- End stop for a robot's first joint. It hangs from the turning part and strikes a fixed lug. Datum: the turning part's lower face.
- Held in a 10 mm reamed hole, 30 mm deep, by an M5 set screw from the side.
- The lug's flank lies 20 to 33.5 mm below the datum; there is a floor at 33.5 mm.
- A urethane sleeve, 12 mm long with a 9.7 mm bore, is pushed on the tip and meets the lug.
- The pin circles at 65.5 mm. The drive can push with 137 N m now and then, without harm.
- In a crash at full speed over 110 J must go somewhere. The pin may be lost, the castings may not.
- 1,500 a year, plus spares changed on site.

The pin has two duties: to spring back from the drive and to give way in a crash. The drive's push is 137 / 0.0655 = 2.1 kN. The sleeve meets the lug about 26 mm below the face, so a 10 mm pin sees 2,100 × 26 / 97 = 560 MPa.

I turn it from 42CrMo4 and temper it to 32 HRC, where it yields at roughly 850 MPa. It stays straight under the drive. At about 5.4 kN its whole section yields and it folds, and it is tough enough to do so without snapping. A fully hard pin could break and leave the joint with no stop.

The length is 62 mm: 30 in the hole and 32 below, which leaves 1.5 mm over the floor. The diameter is 9.97 mm, so it slides in by hand and only the set screw holds it. Both ends have a 0.5 mm chamfer for the hole and the sleeve.

The part in OpenSCAD (millimetres):

```openscad
// Turret stop pin. z = 0 is its lower tip, with the sleeve; the turning part's lower face lies at z = 32, and the hole above it.

$fn = 96;

LEAD_IN = 0.5;  // chamfer of a seat
STOP_1_D = 10;
STOP_1_LENGTH = 62;

// It slides into its hole, and a set screw holds it.
module turret_stop_pin() {
    r = (STOP_1_D - 0.03) / 2;
    rotate_extrude()
        polygon([
            [0, 0],
            [r - LEAD_IN, 0],
            [r, LEAD_IN],
            [r, STOP_1_LENGTH - LEAD_IN],
            [r - LEAD_IN, STOP_1_LENGTH],
            [0, STOP_1_LENGTH]
        ]);
}

turret_stop_pin();
```
